- Left wall of the second half of a rover's forearm. It holds the wrist's pitch drive.
- Datum: x from the elbow axis, z from the forearm's middle. Inner face at y = 40.
- Pitch drive inside, axis at x = 470: its pilot, Ø46 and 8 long, points outward. Eight M3 threads on Ø56, the first 22.5° off the x axis.
- Bulkhead between the side walls, x = 265 to 273: M4 threads in its edge at x = 269, z = −28, 0 and 28.
- Top and bottom plates lie on z = ±40, with M3 screws at x = 276, 340 and 396, y = 42.4. Each needs a thread about 5 deep.
- The wrist turns just outside, from y = 49.
- Loads: 37 N m peak at the drive; 41 N m bending at the bulkhead, shared with the right wall.
- One a year; every gram counts at the arm's end.

The wall carries bending along its edges and little in the middle, so I open the middle to a lattice. It is cut by laser from 4.76 mm 6061, then drilled and tapped in a jig.

Struts 7 mm wide cross between edge strips 8 mm deep. Half of the 41 N m over 72 mm gives 285 N in each strip, or 7.5 MPa. The holes for the edge threads go 7.5 mm deep, almost through a strip. At x = 340 and 396 they therefore meet nodes of the lattice, and at 276 solid plate.

Round the drive the plate stays full, with a 40 mm end radius about the axis. The 46.3 mm hole clears the pilot. At 37 N m each of the eight screws sees 37 / 0.028 / 8 = 165 N. They are countersunk, so the outside stays flush and the wrist passes 4.2 mm away.

The part in FreeCAD (millimetres):

```python
"""Forearm tip left side.

Drawn flat: x is the brief's x, and y is the brief's z.
z runs inward, from the outer face at z = 0 (the brief's y = 44.76) to the inner face at z = 4.76 (y = 40).
"""

import math
import FreeCAD as App
import Part
from FreeCAD import Vector

T3 = 3.04
T5 = 4.76
T8 = 7.94
PITCH = {2.5: 0.45, 3: 0.5, 4: 0.7, 5: 0.8, 6: 1.0}
CLEARANCE = {2.5: 2.9, 2.9: 3.3, 3: 3.4, 3.5: 3.9, 4: 4.5, 5: 5.5, 6: 6.6}
SUNK_HEAD = 2.24  # ISO 10642: head over thread diameter
Z = Vector(0, 0, 1)
BOTH = (-1, 1)


def polar(radius, angle):
    return radius * math.cos(math.radians(angle)), radius * math.sin(math.radians(angle))


def circle_of(diameter, count, start=0.0):
    return [polar(diameter / 2, start + 360 * k / count) for k in range(count)]


def lattice(zone, struts, width, corner=1.6):
    """The windows that struts, mirrored about the x axis, leave in a zone."""
    bars = []
    for (x0, y0), (x1, y1) in struts:
        for s in BOTH:
            length = math.hypot(x1 - x0, y1 - y0)
            angle = math.degrees(math.atan2(s * (y1 - y0), x1 - x0))
            bar = Part.makeBox(length, width, T5 + 2, Vector(0, -width / 2, -1))
            bar.Placement = App.Placement(Vector(x0, s * y0, 0), App.Rotation(Z, angle))
            bars.append(bar)
    windows = []
    for window in zone.cut(bars).Solids:
        upright = [e for e in window.Edges if e.BoundBox.ZLength > T5 / 2]
        windows.append(window.makeFillet(corner, upright))
    return windows


def clearance_holes(d, points, sunk=False):
    holes = []
    for x, y in points:
        holes.append(Part.makeCylinder(CLEARANCE[d] / 2, T5 + 1, Vector(x, y, -0.5), Z))
        if sunk:
            head = SUNK_HEAD * d / 2 + 0.05
            holes.append(Part.makeCone(head, 0, head, Vector(x, y, 0), Z))
    return holes


def tapped_holes(d, length, grip, xs):
    """Blind: the thread runs 1 past the screw's tip, the tap drill three pitches further."""
    holes = []
    thread = length + 1 - grip
    drill = thread + 3 * PITCH[d]
    for x in xs:
        for s in BOTH:
            start = Vector(x, s * (FORE_DEEP + 0.5), T5 / 2)
            inward = Vector(0, -s, 0)
            holes.append(Part.makeCylinder(d / 2, thread + 0.5, start, inward))
            holes.append(Part.makeCylinder((d - PITCH[d]) / 2, drill + 0.5, start, inward))
    return holes


NOSE = 46  # the reducer's pilot nose
MOUNT = (56, 8, 3)  # circle, count, thread
FOREARM = 470
FOREARM_SEAM = 265
FORE_DEEP = 40
STRUT_WIDE = 7

circle, count, thread = MOUNT
J5_BOLTS = [(FOREARM + x, y) for x, y in circle_of(circle, count, 180 / count)]
TIP_BULKHEAD_BOLTS = [(FOREARM_SEAM + T8 / 2, y) for y in (-28, 0, 28)]
TIP_SKIN_BOLTS = (276, 340, 396)


def forearm_tip_side(start, struts):
    a = Vector(FOREARM_SEAM, -FORE_DEEP, 0)
    b = Vector(FOREARM, -FORE_DEEP, 0)
    c = Vector(FOREARM, FORE_DEEP, 0)
    d = Vector(FOREARM_SEAM, FORE_DEEP, 0)
    side = Part.Wire([
        Part.LineSegment(a, b).toShape(),
        Part.Arc(b, Vector(FOREARM + FORE_DEEP, 0, 0), c).toShape(),
        Part.LineSegment(c, d).toShape(),
        Part.LineSegment(d, a).toShape(),
    ])
    plate = Part.Face(side).extrude(Vector(0, 0, T5))
    zone = Part.makeBox(434 - start, 64, T5, Vector(start, -32, 0))
    return plate.cut(lattice(zone, [*struts, ((396, 36), (440, -2))], STRUT_WIDE))


def make_forearm_tip_left_side():
    part = forearm_tip_side(283, [((282, 36), (340, -36)), ((340, 36), (396, -36))])
    holes = [Part.makeCylinder((NOSE + 0.3) / 2, T5 + 2, Vector(FOREARM, 0, -1), Z)]
    holes += clearance_holes(thread, J5_BOLTS, sunk=True)
    holes += clearance_holes(4, TIP_BULKHEAD_BOLTS)
    holes += tapped_holes(3, 8, T3, TIP_SKIN_BOLTS)
    return part.cut(holes).removeSplitter()


result = make_forearm_tip_left_side()
Part.show(result)
```
